This piece centres and seals a servo motor over a robot's elbow gear. Datum: elbow axis, with z = 0 on the arm's machined pad.

Below: the pad is 81 mm across, with a raised edge, a 50 mm bore and an O-ring round that bore. It has three M3 threads 36 mm from the axis, at 0° ± 22.5° and at 180°.

Above: the motor stands shaft down. It has a 60 mm square flange 7 mm thick, a 50 mm pilot 3 mm high, four M5 x 14 screws on a 70 mm circle at 45°, and a 14 mm shaft 30 mm long, with a shaft seal in the motor. The shaft's end must stand at z = -22. The motor's plugs stick out at 0°, 18 mm wide.

Motor and adapter must come out together from above. Grease must not pass into the motor. The reaction torque is 1.3 N m, and we build 600 a year.

Everything that matters here is concentric, so the adapter is turned on both sides from a slice of 6061, then drilled and tapped.

The thickness follows from the shaft: 30 mm less 22 mm leaves 8 mm between pad and motor. This also gives the M5 screws 7 mm of thread. The outside is 80 mm, to drop inside the pad's edge.

A 49.98 mm spigot, 4 mm long, enters the arm's bore. On top, a 50 mm recess 3.5 mm deep takes the motor's pilot. A further step at its floor leaves 1.15 mm of height for a 1.5 mm O-ring under the pilot. The 34 mm bore passes the shaft and leaves a ledge for that ring. It is open round the shaft, so there the motor's own seal keeps the grease out; the two O-rings keep it from creeping past the adapter into the arm.

The three 3.4 mm holes lie outside the motor's 60 mm body, and those at ±22.5° straddle its plugs. A key therefore reaches all three screws with the motor in place.

CAD program (build123d, mm):

```python
"""J2 motor adapter."""

import functools
import math
from build123d import *

LEAD_IN = 0.5
PLAY = 0.01
CLEARANCE = {3: 3.4, 4: 4.5, 5: 5.5, 6: 6.6, 8: 9}


def polar(radius, angle, centre=(0, 0)):
    return centre[0] + radius * math.cos(math.radians(angle)), centre[1] + radius * math.sin(math.radians(angle))


def bolt_circle(diameter, count, start=0, centre=(0, 0)):
    return [polar(diameter / 2, start + 360 * k / count, centre) for k in range(count)]


MOTOR_400 = dict(frame=60, flange=7, pilot=50, circle=70, screw=5, shaft=14, shaft_l=30, body=72, brake=0, key=(5, 12, 3))
MOTOR_PILOT_H = 3
MOTOR_RECESS = 3.5
CORD_GROOVE = 1.15
CORD_ROOM = 1.8
SPIGOT_L = 4
J2_BORE = 50
J2_ADAPTER_D, J2_ADAPTER_T, J2_ADAPTER_BORE, J2_MOTOR_SEAL, J2_ADAPTER_SCREWS = 80, 8, 34, 40, [polar(36, a) for a in (22.5, 180, -22.5)]


def eased(points):
    """A profile in which (r, z, c) is a corner with a chamfer c."""
    out = []
    for before, here, after in zip(points[-1:] + points[:-1], points, points[1:] + points[:1]):
        for other in (before, after) if len(here) > 2 else ():
            share = here[2] / math.dist(here[:2], other[:2])
            out.append((here[0] + (other[0] - here[0]) * share, here[1] + (other[1] - here[1]) * share))
        out += [here] if len(here) == 2 else []
    return out


def turned(points):
    with BuildPart() as part:
        with BuildSketch(Plane.XZ):
            Polygon(*eased(points), align=None)
        revolve(axis=Axis.Z)
    return part.part


def cord_wall(seal):
    """The radius of the rebate round an O-ring of this bore."""
    return seal / 2 + CORD_ROOM


def above(points, z):
    """Places for screws and holes that go down from height z."""
    return [Pos(x, y, z) for x, y in points]


@functools.cache
def bored(d, depth, lead=0):
    """A plain hole, with a lead-in if something is fitted into it."""
    return turned([(0, 0), (d / 2 + lead, 0), *([(d / 2, -lead)] if lead else []), (d / 2, -depth), (0, -depth)])


def motor_holes(motor):
    return bolt_circle(motor["circle"], 4, 45)


J2_ADAPTER_PROFILE = [
    (J2_ADAPTER_BORE / 2, -SPIGOT_L, LEAD_IN), (J2_BORE / 2 - PLAY, -SPIGOT_L, LEAD_IN), (J2_BORE / 2 - PLAY, 0), (J2_ADAPTER_D / 2, 0, LEAD_IN), (J2_ADAPTER_D / 2, J2_ADAPTER_T, LEAD_IN),
    (MOTOR_400["pilot"] / 2, J2_ADAPTER_T, LEAD_IN), (MOTOR_400["pilot"] / 2, J2_ADAPTER_T - MOTOR_RECESS), (cord_wall(J2_MOTOR_SEAL), J2_ADAPTER_T - MOTOR_RECESS),
    (cord_wall(J2_MOTOR_SEAL), J2_ADAPTER_T - MOTOR_PILOT_H - CORD_GROOVE), (J2_ADAPTER_BORE / 2, J2_ADAPTER_T - MOTOR_PILOT_H - CORD_GROOVE)]

with BuildPart() as adapter:
    add(turned(J2_ADAPTER_PROFILE))
    with Locations(*above(J2_ADAPTER_SCREWS, J2_ADAPTER_T)):
        add(bored(CLEARANCE[3], J2_ADAPTER_T), mode=Mode.SUBTRACT)
    with Locations(*above(motor_holes(MOTOR_400), J2_ADAPTER_T)):
        add(bored(5, J2_ADAPTER_T), mode=Mode.SUBTRACT)

result = adapter.part
```
